- Holds one scorpion on its back, tail forward, for venom extraction.
- Datum: nose tip and underside.
- Trunk up to 25 x 9 x 6 mm, tail 3 to 4 mm; the sting stays free.
- Nest: tapers 5.1 degrees a side, 16.7 mm wide at the nose. Magnets pull on 6 x 2 mm steel discs at 7 and 26 mm. More magnets, between belt and nest, hold the carrier by its rear disc while the finger dips in.
- Belt: 1.2 mm above nest level; cleats 2.5 mm thick, 5 high, 28 wide drive it both ways.
- A finger, 5 mm wide, crosses about 9 mm behind the nose, pushing both ways, on an 83 mm arm. It is engaged for 18 degrees each side of plumb, 16 mm up at its lowest, and beyond that lifts clear.
- Lid: 2 x 8 mm pin at 55.5 mm, 17.4 mm up; knuckle 4 mm wide. Plate 16.5 to 18.3 mm up, windows at 21.5 mm, 5.1 to 8 mm off centre, their outer edge closing to 7.45 mm at the top as a pawl for the catches. A tongue 5.4 mm wide roofs the tail in its groove, 12.8 to 14.3 mm up.
- Length below 65 mm, height below 22.
- 360 a year.

Grooves, undercuts and springy catches in one small body, 360 times a year: that is a resin print, keel down, with no mould to pay for.

The body is 62 mm long and tapers with its nest, 0.3 mm clear on each side. Below, a 9 mm gap between keel and heel takes a cleat, which can push either way. The heel's underside starts as a 16 degree ramp, so an outgoing carrier rides up onto the belt.

Above, a 30 x 11 mm trough holds the trunk and a 6 mm groove the tail. A notch 2.6 mm wide in the nose wall catches the last joint. Two posts and a saddle, 21 mm high and 8.6 mm apart, give the finger something to push both ways, even 18 degrees from plumb, where its leading edge is 20.8 mm up and has the last 0.2 mm to push on.

The catches are 1.5 mm thick. Bending one by its 0.5 mm tooth takes about 3 N, which tongs can manage. Each has two teeth, 0.8 mm apart, for thin and stout animals.

The model, in build123d:

```python
"""Carrier. The animal is laid on its back in the trough with tongs, and the lid is pressed shut; only the last 16 mm of its tail stand out of the nose."""

import math
from build123d import *

MAGNET_D = 6
NESTS = 35
STEP = 360 / NESTS
CARRIER_L, CARRIER_NOSE, CARRIER_WIDEST, BED_H, SADDLE_H = 62, 16, 40, 14, 21
KEEL_L, HEEL_X, HEEL_L, KEEL_EDGE, KEEL_RAMP, CLEAT_ROOM = 35, 44, 6, 1.5, 3, 7  # a cleat stands between keel and heel, and drives the carrier either way
HEEL_RAMP_L, HEEL_RAMP_H = 7, 2  # a carrier that is pushed out rocks back, and rides up onto the standing belt on this ramp
KEEPER_X, KEEPER_T = (7, 26), 2  # steel inserts over the magnets; at the entry the rear one holds the gap before the saddle under the finger
TAIL_GROOVE, TAIL_FLOOR, TROUGH = 6, 8.5, (30, 11)
NECK_T, NECK_W, NECK_FLOOR = 1.2, 2.6, 9  # the tail's last joint lies in this notch, which is narrower than its segments
NOSE_POSTS, NOSE_POST_D, SADDLE_X = (3, 5.4), 3.8, (13.5, 16.8)  # the transfer finger dips between posts and saddle
LID_Z = 16.5
LID_T = 1.8
LID_PLAY = 0.2
LID_PIVOT, LID_PIN, KNUCKLE_R, KNUCKLE_W = (55.5, LID_Z + LID_T / 2), (2, 8), 2.2, 4
CATCH_X, CATCH_L, CATCH_Y, CATCH_T, CATCH_ROOT, CATCH_ROOM, TOOTH, TOOTH_PITCH = 21.5, 5, 7.4, 1.5, 6, 0.8, 0.5, 0.8  # two teeth, for a thin or a stout animal; the lid's windows stop a hard pinch
BODY_PAD_X = 38
LOW, HIGH = (Align.CENTER, Align.CENTER, Align.MIN), (Align.CENTER, Align.CENTER, Align.MAX)
UP = (0, 0, 1)
DOWN = (0, 0, -1)
RIGHT = (1, 0, 0)


def at(x, y, z, axis=UP):
    """A place whose own z points along axis."""
    return Location(Plane((x, y, z), z_dir=axis))


def drilled(d, depth):
    Cylinder(d / 2, depth, align=HIGH, mode=Mode.SUBTRACT)


def holes(d, places):
    with Locations(*places):
        Circle(d / 2, mode=Mode.SUBTRACT)


def outline(points, plane=Plane.XY, corner=fillet):
    """A closed sketch through (x, y) or (x, y, radius) corners."""
    with BuildSketch(plane) as sketch:
        turn = sum(a[0] * b[1] - a[1] * b[0] for a, b in zip(points, [*points[1:], points[0]]))
        Polygon(*[p[:2] for p in (points if turn > 0 else points[::-1])], align=None)
        for p in points:
            if len(p) > 2:
                corner(sketch.vertices().sort_by_distance((*p[:2], 0))[0], p[2])
    return sketch.sketch


nose, (front, rear), neck = CARRIER_NOSE / 2, SADDLE_X, NECK_W / 2
wide = nose + CARRIER_WIDEST * math.tan(math.radians(STEP / 2))
side = [(0, KEEL_EDGE), (KEEL_EDGE, 0), (KEEL_L - KEEL_RAMP, 0), (KEEL_L, KEEL_EDGE), (KEEL_L, CLEAT_ROOM, 1), (HEEL_X, CLEAT_ROOM, 1), (HEEL_X, KEEL_EDGE), (HEEL_X + HEEL_L, KEEL_EDGE),
        (HEEL_X + HEEL_L + HEEL_RAMP_L, KEEL_EDGE + HEEL_RAMP_H), (CARRIER_L, BED_H - 3), (CARRIER_L, BED_H), (rear, BED_H), (rear, SADDLE_H, 1), (front, SADDLE_H), (front, BED_H), (0, BED_H)]
notch = [(neck, NECK_FLOOR, 1.2), (neck, BED_H - 2), (TAIL_GROOVE / 2 - 0.5, BED_H)]
inner, first = CATCH_Y - CATCH_T, LID_Z + LID_T + 0.05
teeth = [(CATCH_Y + out, first + k * TOOTH_PITCH) for k in (0, 1) for out in (0, TOOTH)]
catch = [(inner, SADDLE_H), (inner, CATCH_ROOT + 1), (inner - 0.5, CATCH_ROOT), (CATCH_Y + 0.5, CATCH_ROOT), (CATCH_Y, CATCH_ROOT + 1), *teeth, (CATCH_Y, first + 2 * TOOTH_PITCH), (CATCH_Y, SADDLE_H)]
with BuildPart() as carrier:
    extrude(outline([(0, -nose, 3.5), (CARRIER_WIDEST + 1, -wide, 10), (CARRIER_L, -3, 2), (CARRIER_L, 3, 2), (CARRIER_WIDEST + 1, wide, 10), (0, nose, 3.5)]), amount=SADDLE_H)
    extrude(outline(side, Plane.XZ), amount=2 * wide, both=True, mode=Mode.INTERSECT)
    with BuildSketch(Plane.YZ.offset(NECK_T)):  # groove for the tail
        with Locations((0, TAIL_FLOOR + SADDLE_H / 2)):
            SlotOverall(SADDLE_H, TAIL_GROOVE, rotation=90)
    extrude(amount=CARRIER_WIDEST - 10, mode=Mode.SUBTRACT)
    extrude(outline(notch + [(-y, *rest) for y, *rest in notch[::-1]], Plane.YZ), amount=NECK_T, mode=Mode.SUBTRACT)
    with BuildSketch(Plane.XY.offset(BED_H + 0.5)):  # trough for the body
        with Locations((BODY_PAD_X, 0)):
            SlotOverall(*TROUGH)
            Rectangle(*TROUGH, align=(Align.CENTER, Align.MIN), mode=Mode.INTERSECT)
    revolve(axis=Axis((0, 0, BED_H + 0.5), RIGHT), mode=Mode.SUBTRACT)
    with Locations(*[(NOSE_POSTS[0], s * NOSE_POSTS[1], BED_H) for s in (-1, 1)]):
        Cylinder(NOSE_POST_D / 2, SADDLE_H - BED_H, align=LOW)
    for s in (-1, 1):  # the catches, which are pinched together to open the lid, and the ears of its hinge
        with Locations((CATCH_X, s * (inner - CATCH_ROOM + nose / 2), CATCH_ROOT)):
            Box(CATCH_L + 1.6, nose, BED_H, align=LOW, mode=Mode.SUBTRACT)
        extrude(outline([(s * y, z) for y, z in catch], Plane.YZ.offset(CATCH_X)), amount=CATCH_L / 2, both=True)
        with BuildSketch(Plane.XZ.offset(s * LID_PIN[1] / 2)):
            with Locations(LID_PIVOT):
                Circle(KNUCKLE_R)
                Rectangle(2 * KNUCKLE_R, LID_PIVOT[1] - BED_H, align=(Align.CENTER, Align.MAX))
            holes(LID_PIN[0] + 0.1, [LID_PIVOT])
        extrude(amount=s * (KNUCKLE_W / 2 + LID_PLAY - LID_PIN[1] / 2))
    with Locations(*[at(x, 0, 0, DOWN) for x in KEEPER_X]):
        drilled(MAGNET_D + 0.3, KEEPER_T + 0.1)

result = carrier.part
```
